Hand-tightened M6 screws hold a stool's 25 mm tubes from below, and 300,000 of these parts a year go between screw head and tube. With the tube's crown on the screw's axis as datum, the tube has a hole of up to 8 mm there. The head has a flat bearing ring 13 mm across, which turns under about 1,250 N of clamp force and must end up 2 mm from the crown. The joint is often wet, and the tube's anodised surface should not be scored.

A flat head on a round tube would touch along a line. This piece has a flat back for the head and a hollow of 12.5 mm radius for the tube.

It is 16 mm across, so it covers an 8 mm hole with 4 mm to spare all round. Under the head the pressure is 1,250 N / (π/4 x (13² − 6.6²)) = 13 MPa, which suits PA6-GF30. The plastic also spares the anodising.

It is 2 mm thick at the crown. Its sides reach 2.4 mm down the tube's flanks, so it stays put while the head turns. The 6.6 mm hole passes an M6 screw. Injection moulding suits the numbers: the core forms the hollow, and 2% draft lets the part go.

The model, in FreeCAD:

```python
"""Curved washer. A saddle for a tube that runs along x, with a flat back for the screw's head; z = 0 is the tube's crown, and z points from the tube to the head, which is down in use."""

import FreeCAD as App
import Part
from FreeCAD import Vector

TUBE_D = 25
SCREW_HOLE = 6.6
DRAFT = 1 / 100
WASHER_D, WASHER_T, WASHER_H = 16, 2, 4.4

r, bore, taper = WASHER_D / 2, SCREW_HOLE / 2, 2 * WASHER_H * DRAFT
tube = (
    Part.makeCylinder(TUBE_D / 2, 2 * WASHER_D, Vector(0, 0, -WASHER_D))
    .rotated(Vector(0, 0, 0), Vector(0, 1, 0), 90)
    .translated(Vector(0, 0, -TUBE_D / 2))
)
base = Vector(0, 0, WASHER_T - WASHER_H)
body = Part.makeCone(r - taper, r, WASHER_H, base)
hole = Part.makeCone(bore + taper, bore, WASHER_H, base)
washer = body.cut(hole).cut(tube)

result = washer
Part.show(result)
```
